A track frame has two 4 mm steel plates whose inner faces must stay 32 mm apart. We need one spacer for all eight bolted points of each frame, 160 a year. An M8 screw passes through each, with a thick washer or a hull boss outside each plate.

The plates have 12.4 mm holes at these points, and the spacers, not the screws, should locate them. At three points a suspension arm also swings on the spacer by 16 degrees, on two plastic bushes of 16 mm bore, 12 long, one at either end of the gap. If the robot hits a kerb, allow for 7 kN across such a pivot. Mud and water get in, and nobody will grease it.

An ungreased pivot in mud must not rust, or it would grind away the plastic bushes. I turn the spacer from stainless 303, which cuts freely.

The running face is 15.94 mm, which leaves the bushes 0.06 of play, and its shoulders are 32 mm apart. A 12 mm spigot at each end enters the plate, so side loads go into the plate's hole and not into the screw. Each spigot is 3.5 long in a 4 mm plate. It stays 0.5 short of the outer face, so the washers clamp the plates against the shoulders and not against the sleeve's ends.

The bore is 9 mm. With 7 kN spread over the 32 mm span, bending is 7000 x 32 / 8 = 28 N m on a section modulus of 357 mm³, or 78 MPa. Each spigot shears at 3500 / 49.5 = 71 MPa. Both are modest for this steel.

The model, in OpenSCAD:

```openscad
// Sleeve.
// Spaces the frame plates, with a spigot in each, and is the pivot of an arm.

$fn = 96;

FRAME_GAP = 32;
SLEEVE_D = 16;
SLEEVE_BORE = 9;
SLEEVE_PLAY = 0.06;
SLEEVE_SPIGOT_D = 12;
SLEEVE_SPIGOT_L = 3.5;

// The half section of a round piece that is alike on both sides of z = 0.
function both_ends(half) = concat(
    [for (i = [len(half) - 1 : -1 : 0]) [half[i][0], -half[i][1]]],
    half
);

// Radius and z from the running face to the end of a spigot.
function sleeve_end() =
    let (
        face = (SLEEVE_D - SLEEVE_PLAY) / 2,
        spigot = SLEEVE_SPIGOT_D / 2,
        shoulder = FRAME_GAP / 2,
        end = shoulder + SLEEVE_SPIGOT_L
    )
    [
        [face, shoulder - 0.3],
        [face - 0.3, shoulder],
        [spigot, shoulder],
        [spigot, end - 0.5],
        [spigot - 0.5, end]
    ];

module sleeve() {
    rotate_extrude()
        polygon(both_ends(concat(
            sleeve_end(),
            [[SLEEVE_BORE / 2, FRAME_GAP / 2 + SLEEVE_SPIGOT_L]]
        )));
}

sleeve();
```
